Body of a four-wheel pipe camera, 300 a year. Millimetres: x across, y aft of mid-length, z above floor.

- Lid 240x45 at z 64: M3 at x ±18.5 (end rows ±17.5), five rows, pitch 58; 3 mm dowels (±18, −95).
- Flush side covers 234.4x42.7x3.42, top z 52.7: M3 at y 0, ±50, ±100, z 13.5 and 48.5; y ±113.5, z 30.
- Axles y ±93.4, z 30: bearings 9x4, outer faces x ±5; pulleys 22, belted; outer bearings' carriers, fixed in the covers, pilot 22.9x1.2 in the belt rooms' round ends.
- Two 22 mm motors lengthwise; brackets under z 41.5: M3 (±7, ±78.2), 3 mm dowels (±6, ±73.7).
- Tensioners: two M3 pivots (±5, ±2), z 37; M3 jacks (∓6.7, ±7).
- Boards 25 wide at z 52.5; carrier M3 y ±90.
- Nose: M16x0.5 window, 14.5 camera, z 54; eight M3, 10 grid, about z 31.
- Tail: M16x1.5 z 53; M6 z 28, 490 N; M5 at x 12, z 39.
- Sewage, IP68.

Everything locates from this piece, so it is one block of 6061-T6, milled from bar. The bays open only to the sides and the top, where cutters reach them.

The belt rooms have 11.5 mm round ends, which leave 0.5 mm round the pulleys and pilot the outer bearings' carriers with 0.05 mm all round. Between them a 10 mm centre rib holds both inner bearings of an axle line. The motor rooms pass right through, parted by a 10 mm pillar for the tensioner pivots.

A 5.5 mm deck carries the brackets from below and the boards from above. The board bay is 26.4 mm wide at the boards but only 21 mm below them. That leaves 2 mm of metal behind the upper cover screws, whose holes are blind and cannot leak inward.

Grooves 1.15 mm deep squeeze a 1.5 mm O-ring cord by 23% at lid and covers. The tow thread runs 16.5 mm into solid metal at the tail.

The model, in CadQuery:

```python
"""Hull."""

import math
import cadquery as cq

PITCH = {2.5: 0.45, 3: 0.5, 4: 0.7, 5: 0.8, 6: 1, 12: 1, 16: 1.5}  # by major diameter
CLEAR = {2.5: 2.9, 3: 3.4, 4: 4.5, 5: 5.5}  # clearance holes
RUN_OUT = 2  # pitches of plain core hole under a blind thread
SINK_D = 6  # countersink for ISO 7046 M3
LEAD = 0.3  # lead-in chamfers and broken edges
LENGTH, WIDTH = 240, 45
BELLY_Z = 10
RIM_Z = 64
SIDE_X, END_Y = WIDTH / 2, LENGTH / 2
CORNER_R = 1  # upright corners of hull and lid
AXLE_Z, WHEELBASE = 30, 186.8  # leaves the stock belt enough slack to go on
AXLE_Y = WHEELBASE / 2
NOSE_HOLE_PITCH, NOSE_HOLE_Z, NOSE_HOLE_MOUTH = 10, 31, 3.6  # two rows of four M3 about that height
NOSE_HOLE_DEPTH = 5
DRIVE_BAY_R = 11.5  # half height of the drive bay, which opens to both sides
DRIVE_BAY_CORNER = 3.5
RIB_X, RIB_PAST = 5, 6  # centre rib for the inner bearings, and how far it runs past its axle
RIB_HOLE_D = 7  # between the two bearing seats
PILLAR_L = 10  # pillar for the tension arms, as wide as the ribs
DECK_T = 5.5  # between drive bay and board bay
DECK_Z = AXLE_Z + DRIVE_BAY_R + DECK_T
BAY_W, BAY_R = 26.4, 5  # board bay
TROUGH_W, LEDGE_Z = 21, 52  # narrower below, to leave 2 mm behind the flat-bottomed holes of the cover screws
NOSE_WALL, TAIL_WALL = 17, 16
BAY_L, BAY_MIDDLE = LENGTH - NOSE_WALL - TAIL_WALL, (NOSE_WALL - TAIL_WALL) / 2
LEAD_WAY_W, LEAD_WAY_L, LEAD_WAY_X, LEAD_WAY_Y, LEAD_WAY_DEPTH = 12, 8, 2, 9.5, 8  # deck openings for the motor leads
WELL_L, WELL_DEPTH = 11, 2.5  # in the deck, under the connector's thread
WELL_Y = END_Y - TAIL_WALL - WELL_L / 2
GROOVE_W = 1.9
GROOVE_DEPTH = 1.15
LID_SEAL_L, LID_SEAL_W, LID_SEAL_R = 223, 30.2, 6  # along the middle of the groove
COVER_SEAL_R = 13.25
THIN_DEPTH = 0.78
LID_SCREW_PITCH, LID_SCREW_X = 58, (17.5, 18.5, 18.5, 18.5, 17.5)  # row by row; the end rows stand further in
LID_SCREW_ROWS = len(LID_SCREW_X)
LID_SCREWS = [(s * x, (k - (LID_SCREW_ROWS - 1) / 2) * LID_SCREW_PITCH) for s in (-1, 1) for k, x in enumerate(LID_SCREW_X)]
LID_THREAD = 6.5
DOWEL_D, DOWEL_X, DOWEL_Y = 3, 18, 95
DOWEL_HOLE = 7
DOWEL_PRESS = 0.02
DOWELS = [(s * DOWEL_X, -DOWEL_Y) for s in (-1, 1)]
RECESS_L = 235
RECESS_Z = 53
RECESS_R = 4
COVER_T = 3.42
COVER_X = SIDE_X - COVER_T
COVER_SCREW_PITCH, COVER_SCREW_COLUMNS, COVER_SCREW_ROWS, COVER_END_SCREW_Y = 50, 5, (13.5, 48.5), 113.5
COVER_SCREWS = [((k - (COVER_SCREW_COLUMNS - 1) / 2) * COVER_SCREW_PITCH, z - AXLE_Z) for z in COVER_SCREW_ROWS for k in range(COVER_SCREW_COLUMNS)]
COVER_SCREWS += [(s * COVER_END_SCREW_Y, 0) for s in (-1, 1)]  # from the middle of the axle line
COVER_THREAD = 5.6
INNER_BEARING = (4, 9, 4)  # 684: bore, outside, width
ARM_Y = -2
ARM_Z = 37
JACK_X = 6.7
JACK_Y = 7
JACKS = [(-s * JACK_X, s * JACK_Y) for s in (1, -1)]
MOTOR_FACE = 22  # from the axle
BRACKET_SCREW_X = 7
BRACKET_SCREW_AT = 6.8
BRACKET_DOWEL_X = 6
BRACKET_DOWEL_AT = 2.3
MOTOR_Y = AXLE_Y - MOTOR_FACE
BRACKET_SCREWS, BRACKET_DOWELS = [[(s * x, end * (MOTOR_Y + at)) for end in (-1, 1) for s in (end, -end)]
                                  for x, at in ((BRACKET_SCREW_X, BRACKET_SCREW_AT), (BRACKET_DOWEL_X, BRACKET_DOWEL_AT))]
CAMERA_Z = 54
BEZEL_D = 16
BEZEL_PITCH = 0.5
BEZEL_THREAD = 2.6
WINDOW_SEAT_D, WINDOW_SEAT_L, CAMERA_LEAD_ANGLE = BEZEL_D - BEZEL_PITCH, 5.5, 30  # wider than the O-ring, which a cone then leads in
CAMERA_D = 14.5
CAMERA_TAIL_D = 13
CAMERA_HEAD_L = 11
CAMERA_LEAD_L = (WINDOW_SEAT_D - CAMERA_D) / 2 / math.tan(math.radians(CAMERA_LEAD_ANGLE))
CAMERA_LOCK_AT = 13.8
TRAY_SCREW_Y = 90
TRAY_THREAD = 6.8
TRAY_SCREWS = [(0, s * TRAY_SCREW_Y) for s in (-1, 1)]
CONNECTOR_Z, CONNECTOR_THREAD, CONNECTOR_SEAL_D = 53, 16, 18.5  # M12 A-coded in M16 x 1.5; the dead side has the pins
CONNECTOR_TAPPED = 20
POST_Z, POST_THREAD = 28, 16.5  # the tow post sets the shackle astern of the plug, so that the hook can't lever on it
PORT_X, PORT_Z, PORT_THREAD, PORT_D, PORT_DEPTH = 12, 39, 8.5, 2.5, 21.5  # pressure test port M5


def bore(at, d, depth):
    """A hole that goes down from each point of a workplane."""
    return at.circle(d / 2).extrude(-depth)


def tapped(at, d, depth):
    """A blind thread and the core hole under it."""
    return bore(at, d, depth).union(bore(at, d - PITCH[d], depth + RUN_OUT * PITCH[d]))


def sunk(at, d, mouth):
    """A 90 degree countersink on a hole."""
    cone = cq.Solid.makeCone(mouth / 2, d / 2, (mouth - d) / 2, dir=cq.Vector(0, 0, -1))
    return at.eachpoint(lambda loc: cone.moved(loc), True)


def rounded(width, length, r, points=((0, 0),)):
    """A rectangle with round corners about each point."""
    return cq.Sketch().push(points).rect(width, length).reset().vertices().fillet(r)


def side_plane(side, x):
    """Looks out of the left (1) or right (-1) side, from the middle of the axle line."""
    return cq.Plane(origin=(side * x, 0, AXLE_Z), xDir=(0, side, 0), normal=(side, 0, 0))


NOSE = cq.Plane(origin=(0, -END_Y, 0), xDir=(1, 0, 0), normal=(0, -1, 0))
TAIL = cq.Plane(origin=(0, END_Y, 0), xDir=(-1, 0, 0), normal=(0, 1, 0))
RIM = cq.Plane(origin=(0, 0, RIM_Z), xDir=(1, 0, 0), normal=(0, 0, 1))
DECK = cq.Plane(origin=(0, 0, DECK_Z), xDir=(1, 0, 0), normal=(0, 0, 1))

hull = (
    cq.Workplane("XY", origin=(0, 0, BELLY_Z))
    .rect(WIDTH, LENGTH)
    .extrude(RIM_Z - BELLY_Z)
    .edges("|Z")
    .fillet(CORNER_R)
    .faces("<Z or >Z")
    .edges()
    .chamfer(LEAD)
)

for side in (1, -1):
    outside = cq.Workplane(side_plane(side, SIDE_X))
    middle = [(0, RECESS_Z / 2 - AXLE_Z)]
    # for the cover, open at the belly
    hull = hull.cut(outside.placeSketch(rounded(RECESS_L, RECESS_Z, RECESS_R, middle)).extrude(-COVER_T))
    # its edge is broken
    edge = rounded(RECESS_L + 2 * LEAD, RECESS_Z + 2 * LEAD, RECESS_R + LEAD, middle)
    hull = hull.cut(outside.placeSketch(edge).extrude(-LEAD, taper=45))
    # O-ring groove
    groove_out, groove_in = 2 * COVER_SEAL_R + GROOVE_W, 2 * COVER_SEAL_R - GROOVE_W
    hull = hull.cut(
        cq.Workplane(side_plane(side, COVER_X))
        .slot2D(WHEELBASE + groove_out, groove_out)
        .slot2D(WHEELBASE + groove_in, groove_in)
        .extrude(-GROOVE_DEPTH)
    )
    # belt room
    hull = hull.cut(
        cq.Workplane(side_plane(side, COVER_X))
        .slot2D(WHEELBASE + 2 * DRIVE_BAY_R, 2 * DRIVE_BAY_R)
        .extrude(RIB_X - COVER_X)
    )
    # seats for bearing 684
    seats = cq.Workplane(side_plane(side, RIB_X)).pushPoints([(AXLE_Y, 0), (-AXLE_Y, 0)])
    hull = (
        hull.cut(bore(seats, INNER_BEARING[1], INNER_BEARING[2]))
        .cut(bore(seats, RIB_HOLE_D, RIB_X))
        .cut(sunk(seats, INNER_BEARING[1], INNER_BEARING[1] + 2 * LEAD))
    )
    cover_screws = cq.Workplane(side_plane(side, COVER_X)).pushPoints(COVER_SCREWS)
    hull = hull.cut(tapped(cover_screws, 3, COVER_THREAD))
    # tension arm's pivot
    pivot = cq.Workplane(side_plane(side, RIB_X)).pushPoints([(-ARM_Y, ARM_Z - AXLE_Z)])
    hull = hull.cut(bore(pivot, 3, 2 * RIB_X))

# motor rooms, right through
room_y = (AXLE_Y - RIB_PAST + PILLAR_L / 2) / 2
rooms = rounded(AXLE_Y - RIB_PAST - PILLAR_L / 2, 2 * DRIVE_BAY_R, DRIVE_BAY_CORNER, [(-room_y, 0), (room_y, 0)])
hull = hull.cut(cq.Workplane(side_plane(1, 0)).placeSketch(rooms).extrude(RIB_X, both=True))

# board bay
for width, floor in ((BAY_W, LEDGE_Z), (TROUGH_W, DECK_Z)):
    bay = rounded(width, BAY_L, BAY_R, [(0, BAY_MIDDLE)])
    hull = hull.cut(cq.Workplane(RIM).placeSketch(bay).extrude(floor - RIM_Z))

# lid's O-ring groove
groove_out = rounded(LID_SEAL_W + GROOVE_W, LID_SEAL_L + GROOVE_W, LID_SEAL_R + GROOVE_W / 2)
groove_in = rounded(LID_SEAL_W - GROOVE_W, LID_SEAL_L - GROOVE_W, LID_SEAL_R - GROOVE_W / 2)
hull = hull.cut(
    cq.Workplane(RIM)
    .placeSketch(groove_out)
    .extrude(-GROOVE_DEPTH)
    .cut(cq.Workplane(RIM).placeSketch(groove_in).extrude(-GROOVE_DEPTH))
)

lead_ways = rounded(LEAD_WAY_W, LEAD_WAY_L, DRIVE_BAY_CORNER, [(LEAD_WAY_X, LEAD_WAY_Y), (-LEAD_WAY_X, -LEAD_WAY_Y)])
hull = hull.cut(cq.Workplane(DECK).placeSketch(lead_ways).extrude(-LEAD_WAY_DEPTH))
well = rounded(TROUGH_W, WELL_L, BAY_R, [(0, WELL_Y)])
hull = hull.cut(cq.Workplane(DECK).placeSketch(well).extrude(-WELL_DEPTH))

bracket_screws = cq.Workplane(DECK).pushPoints(BRACKET_SCREWS)
hull = (
    hull.cut(bore(bracket_screws, CLEAR[3], DECK_T))
    .cut(sunk(bracket_screws, CLEAR[3], SINK_D))
    .cut(bore(cq.Workplane(DECK).pushPoints(BRACKET_DOWELS), DOWEL_D - DOWEL_PRESS, DECK_T))
    .cut(bore(cq.Workplane(DECK).pushPoints(JACKS), 3, DECK_T))
    .cut(tapped(cq.Workplane(DECK).pushPoints(TRAY_SCREWS), 3, TRAY_THREAD))
)

camera_lock = cq.Workplane(RIM).pushPoints([(0, CAMERA_LOCK_AT - END_Y)])  # camera's set screw, inside the O-ring
hull = (
    hull.cut(tapped(cq.Workplane(RIM).pushPoints(LID_SCREWS), 3, LID_THREAD))
    .cut(bore(cq.Workplane(RIM).pushPoints(DOWELS), DOWEL_D - DOWEL_PRESS, DOWEL_HOLE))
    .cut(bore(camera_lock, 3, RIM_Z - CAMERA_Z))
)

camera = cq.Workplane(NOSE).pushPoints([(0, CAMERA_Z)])
camera_lead = cq.Solid.makeCone(
    WINDOW_SEAT_D / 2,
    CAMERA_D / 2,
    CAMERA_LEAD_L,
    pnt=cq.Vector(0, WINDOW_SEAT_L - END_Y, CAMERA_Z),
    dir=cq.Vector(0, 1, 0),
)
hull = (
    hull.cut(bore(camera, BEZEL_D, BEZEL_THREAD))
    .cut(bore(camera, WINDOW_SEAT_D, WINDOW_SEAT_L))
    .cut(bore(camera, CAMERA_D, CAMERA_HEAD_L))
    .cut(bore(camera, CAMERA_TAIL_D, NOSE_WALL + BAY_R))
    .cut(cq.Workplane(obj=camera_lead))
)

# accessory holes
nose_holes = cq.Workplane(NOSE).pushPoints(
    [((k - 1.5) * NOSE_HOLE_PITCH, NOSE_HOLE_Z + s * NOSE_HOLE_PITCH / 2) for k in range(4) for s in (-1, 1)]
)
hull = hull.cut(tapped(nose_holes, 3, NOSE_HOLE_DEPTH)).cut(sunk(nose_holes, 3, NOSE_HOLE_MOUTH))

# connector, tow post and test port
connector = cq.Workplane(TAIL).pushPoints([(0, CONNECTOR_Z)])
post = cq.Workplane(TAIL).pushPoints([(0, POST_Z)])
port = cq.Workplane(TAIL).pushPoints([(-PORT_X, PORT_Z)])
hull = (
    hull.cut(bore(connector, CONNECTOR_THREAD, CONNECTOR_TAPPED))
    .cut(bore(connector, CONNECTOR_SEAL_D, THIN_DEPTH))
    .cut(tapped(post, 6, POST_THREAD))
    .cut(tapped(port, 5, PORT_THREAD))
    .cut(bore(port, PORT_D, PORT_DEPTH))
)

result = hull
```
